- Holds an above-knee amputee's limb and passes its load to the leg. 300 a year, each to measure.
- Datum: knee axis; x forward, y inward, z up, in mm.
- Limb in its liner: x −101 to 33, y ±58 at z 178; x −134 to 31, y −81 to 75 at z 360. Its round end is centred on x −38, radius 12.5 at z 96 and 47 at z 120.
- Brim: z 352 outside, 312 inside.
- Coupling: 45 diameter, z 45 to 75, on x 0, with four side screws, keyed from 15° below; they clamp the knee's pyramid and in fitting tilt the socket up to 7° every way, about z 23. Four M6 on a 26 circle join it to a 58 × 42 × 6 plate, top at z 96, fitted from above; a filler closes the way.
- Pin lock: 24 diameter, 18 deep, below z 96 at x −38, with a side button.
- Fully bent, a 40 mm damper lies from (−19, 16) to (−105, 87).
- Load: 1.47 kN and 174 N m; sweat.

Every limb differs, so I print the socket in PA12 straight from the measurements; a mould would serve once. The wall is 4 mm and thins to about 3.5 at the high side of the brim, so the edge gives a little, and the edge is rounded to 1.5 mm.

The bowl narrows toward the lock and leads the liner's pin in. The coupling sits in a recess in the socket's foot, and the plate in an oblong well with 0.3 mm of play, so it can't turn. Nylon creeps under a tight screw, so the four screw holes are bored to 10.4 mm for steel sleeves that take the pull.

Four 9 mm notches in the lower edge let the key reach the coupling's screws. A 5 mm vent in the outer side lets air out as the limb goes in. In the back I cut a trough of 24 mm radius along the bent damper's axis, which leaves 4 mm round the cylinder when the wearer kneels, as long as the socket stands straight on its coupling.

Tilted back, it doesn't clear: the trough's upper edge moves 1.6 mm toward the cylinder per degree, touches it at 2.5° and would overlap it by 7 mm at 7°, so that kneeling would load the damper. A trough that much deeper would break into the lock's bore, which lies 4 mm away. The tilt is found in fitting, when the socket is already printed, so the knee has to stop sooner instead: each degree less of bend takes the cylinder 1.7 mm away from that edge.

I ask the knee's designer for a second pair of flexion pads, aluminium wedges faced with 2 mm of rubber, together 4 mm thick at the end near the axle and 5.5 mm at the other, in place of the flat 2 mm ones. All of rubber they would give too much: when the wearer kneels, each 0.4 mm of squeeze lets the knee bend a degree further. They stop the knee 7° sooner, which leaves at least 3 mm between trough and cylinder at 7° of tilt. The limb then still folds as close to the shin as in a straight socket; at smaller tilts the wedges cost up to 6° of that. The fitter glues them in wherever the coupling is tilted back by more than 1°; with the flat pads 1° is the limit, which leaves 2.4 mm. At 2° only 0.8 mm would be left, and 0.2 mm of squeeze in the pads closes that. Nothing in the socket itself limits the tilt, so before the leg is worn the fitter bends the knee fully by hand and looks for the gap.

CAD program (CadQuery, mm):

```python
"""Socket."""

import math
import cadquery as cq

CRANK = (-19, 16)  # upper damper pivot, from the knee axis; it reaches dead centre only past full flexion
TRUNNION = (-23, -135)  # lower damper pivot, from the knee axis
DAMPER_LENGTH = math.dist(CRANK, TRUNNION)
FLEXION = 120
KNEE_APEX = 51  # crown of the knee's dome, above the knee axis
PYRAMID_TOP = 17
PYRAMID_H = 10.5
PYRAMID_SLOPE = 15
SET_SCREW = 8
SET_SCREW_Z = 6.2
SOCKET_ROWS = [(53, -38, 24, -26, 26, 2.6), (72, -57, 26, -35, 35, 2.4), (99, -74, 30, -46, 46, 2.3), (120, -90, 34, -53, 53, 2.2),
               (140, -99, 36, -57, 57, 2.2), (178, -105, 37, -62, 62, 2.2),
               (260, -120, 36, -72, 70, 2.2), (360, -138, 34, -84, 78, 2.3)]
SOCKET_WALL, BRIM_WALL, SOCKET_FLOOR, BRIM_R = 4, 3.4, 96, 1.5  # the wall thins toward the brim, so that it gives a little
CUP = [(SOCKET_FLOOR, 12.5), (99, 23), (106, 35), (120, 47)]  # height and radius of the bowl round the lock, which leads the liner's pin in
TROUGH_R = 24  # room for the cylinder in the socket's back when kneeling; tilted back past 1 degree, the knee needs wedge-shaped flexion pads
BRIM = [(-95, 352, 0), (-55, 352, 70), (25, 314, 120), (90, 312, 0)]  # high at the hip, low at the groin
BLOCK = [(-42, 103, 5), (-2, 103, 5), (-14, 168, 5), (-46, 168, 5)]  # raised block on the outer side
BLOCK_Y, BLOCK_LEAN = -59, 5  # its face at the lower edge, leaning out with the socket
VENT, VENT_D = (14, 142), 5
LINER_TOP = 305
LOCK_X = -38
LOCK_D = 24
LOCK_H = 18
LOCK_PIN_D = 7
LOCK_PIN_L = 22
BUTTON_Z, BUTTON_WAY, BUTTON_D, BUTTON_FROM, BUTTON_TO = 86, 222, 15, 24, 36
ANCHOR_D, ANCHOR_W, ANCHOR_T, ANCHOR_PCD, WELL_PLAY = 42, 58, 6, 26, 0.3  # oblong, so it can't turn in the socket
RECEIVER_D, SOCKET_RECEIVER_H, RECEIVER_EDGE = 45, 24, 0.8
SPACER = (6.4, 10, SOCKET_FLOOR - ANCHOR_T - KNEE_APEX - SOCKET_RECEIVER_H)  # steel sleeves take the screws' pull, so the nylon has none to creep under


def polar(r, degrees):
    return r * math.cos(math.radians(degrees)), r * math.sin(math.radians(degrees))


def section(z, x0, x1, y0, y1, fullness, mid):
    """A rounded outline at a height; fullness 2 is an ellipse, 6 nearly square."""
    x, half, power, edges = (x0 + x1) / 2, (x1 - x0) / 2, 2 / fullness, []
    for high in (y1 - mid, y0 - mid):
        turns = [k * math.pi / 400 for k in range(401)]
        rise = [abs(math.sin(t)) ** power if 0 < k < 400 else 0 for k, t in enumerate(turns)]
        fine = [cq.Vector(x + half * math.copysign(abs(math.cos(t)) ** power, math.cos(t)), mid + high * r, z) for t, r in zip(turns, rise)]
        run = [0]
        for a, b in zip(fine, fine[1:]):
            run.append(run[-1] + (b - a).Length)
        points, i = [fine[0]], 0
        for k in range(1, 12):
            s = run[-1] * k / 12
            while run[i + 1] <= s:
                i += 1
            points.append(fine[i] + (fine[i + 1] - fine[i]) * ((s - run[i]) / (run[i + 1] - run[i])))
        points.append(fine[-1])
        ways = [cq.Vector(0, math.copysign(run[-1] / 12, way * high), 0) for way in (1, -1)]
        edges.append(cq.Edge.makeSpline(points, tangents=ways, parameters=list(range(13)), scale=False))
    return cq.Wire.assembleEdges(edges)


def even(rows, count):
    """Rows at even steps, on curves that pass through the given ones and never overshoot them."""
    steps = [math.hypot(b[0] - a[0], max(abs(v - u) for u, v in zip(a[1:5], b[1:5]))) for a, b in zip(rows, rows[1:])]
    rates = [[(v - u) / h for u, v in zip(a, b)] for a, b, h in zip(rows, rows[1:], steps)]
    slopes = [rates[0], *([2 * p * q / (p + q) if p * q > 0 else 0 for p, q in zip(a, b)] for a, b in zip(rates, rates[1:])), rates[-1]]
    out = []
    for i in range(count):
        s, k = i * sum(steps) / (count - 1), 0
        while k < len(steps) - 1 and s > steps[k]:
            s, k = s - steps[k], k + 1
        t, h = s / steps[k], steps[k]
        out.append([(1 + 2 * t) * (1 - t) ** 2 * a + t * (1 - t) ** 2 * h * p + t * t * (3 - 2 * t) * b + t * t * (t - 1) * h * q
                    for a, b, p, q in zip(rows[k], rows[k + 1], slopes[k], slopes[k + 1])])
    return out


def inset(rows, wall):
    """The same rows, a wall further in."""
    out = []
    for k, row in enumerate(rows):
        a, b = rows[max(k - 1, 0)], rows[min(k + 1, len(rows) - 1)]
        sides = [row[i] + wall * math.hypot(1, (b[i] - a[i]) / (b[0] - a[0])) * (1 if i % 2 else -1) for i in range(1, 5)]
        out.append((row[0], *sides, *row[5:]))
    return out


def upright_body(rows, count=24):
    """A smooth solid through rows (height, back, front, y0, y1, fullness)."""
    rows = [(*r, (r[3] + r[4]) / 2) for r in rows]
    return cq.Workplane(obj=cq.Solid.makeLoft([section(*r) for r in even(rows, count)]))


def facing(at, way):
    """A workplane at a place, whose z points that way."""
    return cq.Workplane(cq.Plane(at, normal=way))


def set_screw_holes(d=SET_SCREW, start=1, length=20):
    """Cylinders square to the pyramid's four faces, from a distance out of the face."""
    half = PYRAMID_TOP / 2 - (PYRAMID_H - SET_SCREW_Z) * math.tan(math.radians(PYRAMID_SLOPE))
    out, up = polar(1, -PYRAMID_SLOPE)
    hole = facing((half, 0, SET_SCREW_Z), (out, 0, up)).workplane(offset=start).circle(d / 2).extrude(length)
    return [hole.rotate((0, 0, 0), (0, 0, 1), 90 * k) for k in range(4)]


def socket_room():
    return [(z, LOCK_X - r, LOCK_X + r, -r, r, 2) for z, r in CUP] + inset(SOCKET_ROWS, SOCKET_WALL)[4:-1] + inset(SOCKET_ROWS, BRIM_WALL)[-1:]


WELL_H = 60  # the anchor's way down through the cup

face = cq.Plane((0, BLOCK_Y, BLOCK[0][1]), xDir=(1, 0, 0), normal=(0, *polar(1, 180 + BLOCK_LEAN)))
block = (
    cq.Workplane(face)
    .polyline([(x, z - BLOCK[0][1]) for x, z, r in BLOCK])
    .close()
    .extrude(-32)
    .edges(cq.selectors.ParallelDirSelector(face.zDir))
    .fillet(BLOCK[0][2])
    .faces("<Y")
    .edges()
    .fillet(3)
)

above_brim = (
    cq.Workplane("YZ")
    .workplane(offset=-200)
    .polyline([(y, z) for y, z, r in BRIM] + [(BRIM[-1][0], 400), (BRIM[0][0], 400)])
    .close()
    .extrude(400)
)
for y, z, r in BRIM:
    if r:
        above_brim = above_brim.edges(cq.selectors.NearestToPointSelector((0, y, z))).fillet(r)

seat = (  # of the receiver
    cq.Workplane("XY", origin=(0, 0, KNEE_APEX))
    .circle(RECEIVER_D / 2 + 0.2)
    .extrude(SOCKET_RECEIVER_H)
    .faces(">Z")
    .edges()
    .fillet(1.5 * RECEIVER_EDGE)
)

socket = (
    upright_body(SOCKET_ROWS)
    .union(block)
    .cut(above_brim)
    .cut(upright_body(socket_room(), 40))
)
socket = (
    socket.edges()
    .filter(lambda e: e.geomType() in ("BSPLINE", "ELLIPSE") and e.BoundingBox().zmin > LINER_TOP)
    .fillet(BRIM_R)
)
socket = socket.cut(seat)

anchor_floor = cq.Workplane("XY", origin=(0, 0, SOCKET_FLOOR - ANCHOR_T))
socket = socket.cut(anchor_floor.slot2D(ANCHOR_W + 2 * WELL_PLAY, ANCHOR_D + 2 * WELL_PLAY, 90).extrude(WELL_H))
socket = socket.cut(
    anchor_floor.polarArray(ANCHOR_PCD / 2, 45, 360, 4).circle(SPACER[1] / 2 + 0.2).extrude(-(SPACER[2] + 1))
)

for hole in set_screw_holes(SET_SCREW + 1, 10, 40):  # the key's way to the alignment screws
    socket = socket.cut(hole.translate((0, 0, KNEE_APEX)))

lock = cq.Workplane("XY", origin=(LOCK_X, 0, SOCKET_FLOOR + 1))
socket = socket.cut(lock.circle(LOCK_D / 2 + 0.2).extrude(-(LOCK_H + 1)))
socket = socket.cut(lock.circle(LOCK_PIN_D / 2 + 1).extrude(-(LOCK_PIN_L + 3)))

button = facing((LOCK_X, 0, BUTTON_Z), (*polar(1, BUTTON_WAY), 0))
socket = socket.cut(button.circle(4).extrude(BUTTON_TO))
socket = socket.cut(button.workplane(offset=BUTTON_FROM - 4).circle(BUTTON_D / 2 + 0.5).extrude(BUTTON_TO))

socket = socket.cut(cq.Workplane("XZ", origin=(VENT[0], 0, VENT[1])).circle(VENT_D / 2).extrude(70))

crank = cq.Vector(CRANK[0], 0, CRANK[1])
flexed = cq.Location((0, 0, 0), (0, 1, 0), FLEXION) * cq.Location((TRUNNION[0], 0, TRUNNION[1]))
flexed_damper = facing(crank, cq.Vector(flexed.toTuple()[0]) - crank)
socket = socket.cut(flexed_damper.circle(TROUGH_R).extrude(DAMPER_LENGTH))

result = socket
```
